- Holds the right-hand pivot of a pull handle on a slide-in server supply, and leads its load into the case.
- Datum: case front lower left corner; x right, y back, z up; mm.
- Pivot axis along x at y -5, z 19.4. A flat-headed shoulder screw, 3.5 shoulder, enters from the right, its head flush with x 43.4.
- Load: 75 N forward, half of a 150 N pull.
- Front panel y 0 to 0.8, with a slot x 41.55 to 43.65, z 14.55 to 24.25.
- Floor top at z 0.8; an M2.5 countersunk screw comes up at (47.7, 8).
- Lid z 38 to 38.8, with a slot up to x 43.65, y 3.75 to 10.25.
- Room: a fan ends at x 41.7. A board begins at x 43.9, underside z 5.
- 50,000 a year.

There are only 2.2 mm between fan and board, so the bracket is a flat plate on edge, stamped from 0.8 galvanised steel. Its ear passes forward through the panel's slot. The plate above and below the ear lies against the panel's back.

The pull comes in halfway up, so I hold the plate at both ends. A foot bent to the right under the board takes the floor screw in a tapped collar, and a tongue 6 wide stands in the lid's slot. As a beam about 37 long, the plate carries 75 × 37 / 4 = 694 N·mm. Its 12.2 depth keeps that near 35 MPa, even without help from the panel.

The ear is 9.2 high with a 3.7 hole. A seat pressed 0.8 deep lets the screw's flat head lie flush. A countersink that deep would go right through the sheet.

CAD program (OpenSCAD, mm):

```openscad
// Ear plate. The handle's right ear. Its plate leads the pull into floor and cover

$fn = 96;
eps = 0.01;

H = 38.8;
T = 0.8;  // sheet, and its inside bend radius
B = 2 * T;  // outside bend radius
GAP = 0.25;
CASE_THREAD = 2.5;
COLLAR_H = 0.8;
FAN_X = 21.7;
HANDLE_W = 2 * FAN_X;
PIVOT = 5;
PIVOT_Z = H / 2;
EAR_L = 9;
EAR_H = 9.2;
DIMPLE_D = 5.4;
PIVOT_HOLE = 3.7;
EAR_Z = [PIVOT_Z - EAR_H / 2, PIVOT_Z + EAR_H / 2];
// the right ear's plate behind the panel
PLATE_END = 13;
PLATE_TONGUE = [4, 10];
PLATE_SCREW_AT = [47.7, 8];

ear0 = EAR_Z[0];
ear1 = EAR_Z[1];
t0 = PLATE_TONGUE[0];
t1 = PLATE_TONGUE[1];
top = H - T - GAP;
toe = PLATE_SCREW_AT[0] + 3.5;

// corners as (y, z), or (y, z, r) where rounded
corners = [
    [2, T + B], [PLATE_END, T + B], [PLATE_END, top, 1], [t1, top], [t1, H, 0.4], [t0, H, 0.4], [t0, top], [T, top, 0.5],
    [T, ear1], [-EAR_L, ear1, 2], [-EAR_L, ear0, 2], [T, ear0], [T, 5.2, 1], [2, 4, 1],
];

bend_x = HANDLE_W + T;
bend_z = T + B;

// the seat of a pivot screw, pressed into the ear
pivot = [HANDLE_W, -PIVOT, PIVOT_Z];

function xy(p) = [p[0], p[1]];
function unit(v) = v / norm(v);

// points of an arc from angle a0 to angle a1
function arc(centre, r, a0, a1, n = $fn / 4) =
    [for (i = [0:n]) let (a = a0 + (a1 - a0) * i / n) centre + r * [cos(a), sin(a)]];

// arc of radius r that rounds corner p, between its neighbours a and b
function fillet(a, p, b, r) =
    let (
        u = unit(a - p),
        v = unit(b - p),
        half = acos(u * v) / 2,
        centre = p + unit(u + v) * r / sin(half),
        start = p + u * r / tan(half) - centre,
        a0 = atan2(start[1], start[0])
    )
    arc(centre, r, a0, a0 + sign(cross(v, u)) * (180 - 2 * half));

// outline through points, rounded at those that carry a radius
function rounded(c) =
    let (n = len(c))
    [for (i = [0:n - 1]) each (
        len(c[i]) == 3
            ? fillet(xy(c[(i + n - 1) % n]), xy(c[i]), xy(c[(i + 1) % n]), c[i][2])
            : [c[i]]
    )];

module plate() {
    translate([HANDLE_W - T, 0, 0])
        rotate([90, 0, 90])
            linear_extrude(T)
                polygon(rounded(corners));
}

// foot, with the quarter bend that leads to it
module foot() {
    intersection() {
        translate([0, PLATE_END + eps, 0])
            rotate([90, 0, 0])
                linear_extrude(PLATE_END - 2 + 2 * eps)
                    polygon(concat(
                        [[HANDLE_W - T, bend_z + eps]],
                        arc([bend_x, bend_z], B, 180, 270),
                        [[toe + eps, T], [toe + eps, 2 * T]],
                        arc([bend_x, bend_z], T, 270, 180),
                        [[HANDLE_W, bend_z + eps]]
                    ));
        linear_extrude(2 * bend_z)
            polygon(rounded([
                [HANDLE_W - B, 2], [toe, 2, 1], [toe, PLATE_END, 1], [HANDLE_W - B, PLATE_END],
            ]));
    }
}

// cone with its wide end at the origin, and a thin rim beyond it
module dimple() {
    rotate([0, 90, 0]) {
        translate([0, 0, -T])
            cylinder(h = T, r1 = DIMPLE_D / 2, r2 = DIMPLE_D / 2 + T);
        translate([0, 0, -eps])
            cylinder(h = 2 * eps, r = DIMPLE_D / 2 + T);
    }
}

module pivot_hole() {
    rotate([0, 90, 0])
        cylinder(h = 8 * T, d = PIVOT_HOLE, center = true);
}

// collar drawn out of the foot, and tapped
module collar() {
    translate([PLATE_SCREW_AT[0], PLATE_SCREW_AT[1], 2 * T - eps])
        cylinder(h = COLLAR_H + eps, d = CASE_THREAD + T);
}

module thread() {
    translate(PLATE_SCREW_AT)
        cylinder(h = 4 * T, d = CASE_THREAD);
}

difference() {
    union() {
        plate();
        foot();
        translate(pivot - [T, 0, 0]) dimple();
        collar();
    }
    translate(pivot) {
        dimple();
        pivot_hole();
    }
    thread();
}
```
